A floor-standing cutting machine of about 650 kg rests on four hollow steel posts, each 40 x 60 mm outside with 4 mm walls and 6 mm outer corners. This part closes the lower end of a post and takes an M16 levelling foot on the post's centre line, whose stud must be able to pass up into the post. A lock nut tightens against it from below. On an uneven floor two feet may carry everything, people leaning on the machine included: about 4 kN each. It joins the post for good, in a dry workshop, and 800 are needed a year.

The load enters through a thread and leaves through the post's walls, so a flat plate across the end is enough. I cut it from S235, which welds to the post, with the post's own outline of 40 x 60 mm and 6 mm corners, so that nothing sticks out.

Thickness is the real choice. At 10 mm the M16 thread has five turns. Spread over a 14 mm cylinder, 4000 N gives 4000 / (π x 14 x 10), about 9 MPa of shear. A plate as thin as the post's 4 mm wall would hold only two turns. The hole goes right through, so the stud can rise into the post as the machine is levelled.

The laser cuts the outline, and the thread is drilled and tapped. Powder coating follows once the plate is welded to the post, with the thread plugged, since powder in it would keep the stud out.

The part in build123d (millimetres):

```python
"""Foot plate."""

from build123d import *

RIGHT = (1, 0, 0)
BACK = (0, 1, 0)
UP = (0, 0, 1)
TUBE = 40
WIDE = 60
CORNER = 6
FOOT_PLATE_T = 10


def at(origin, z=UP, x=None):
    """The place whose z axis points along z, and whose x axis along x."""
    return Plane(origin=origin, x_dir=x or (BACK if z[0] else RIGHT), z_dir=z).location


def pair(pitch, middle=0):
    return (middle - pitch / 2, middle + pitch / 2)


def boss(d, points, way, length, mode=Mode.ADD):
    with Locations(*[at(point, way) for point in points]):
        Cylinder(d / 2, length, align=(Align.CENTER, Align.CENTER, Align.MIN), mode=mode)


def bore(d, points, way, length):
    boss(d, points, way, length, Mode.SUBTRACT)


def outline(points, radius=0):
    """A polygon with rounded corners; a third number is that corner's own radius."""
    with BuildSketch() as sketch:
        Polygon(*[p[:2] for p in points], align=None)
        for p in points:
            if r := p[2] if len(p) > 2 else radius:
                fillet(sketch.vertices().sort_by_distance((*p[:2], 0))[0], r)
    return sketch.sketch


def rectangle(us, vs, radius=0):
    return outline([(us[0], vs[0]), (us[1], vs[0]), (us[1], vs[1]), (us[0], vs[1])], radius)


def prism(sketch, axis, span, mode=Mode.ADD):
    """Extrudes a sketch of (y, z) along X, of (x, z) along Y, or of (x, y) along Z."""
    plane = {"X": Plane.YZ.offset(span[0]), "Y": Plane.XZ.offset(-span[0]), "Z": Plane.XY.offset(span[0])}[axis]
    extrude(plane * sketch, span[1] - span[0], dir={"X": RIGHT, "Y": BACK, "Z": UP}[axis], mode=mode)


with BuildPart() as plate:
    prism(rectangle(pair(TUBE), pair(WIDE), CORNER), "Z", (0, FOOT_PLATE_T))
    bore(16, [(0, 0, 0)], UP, FOOT_PLATE_T)  # M16 for the levelling foot

result = plate.part
```
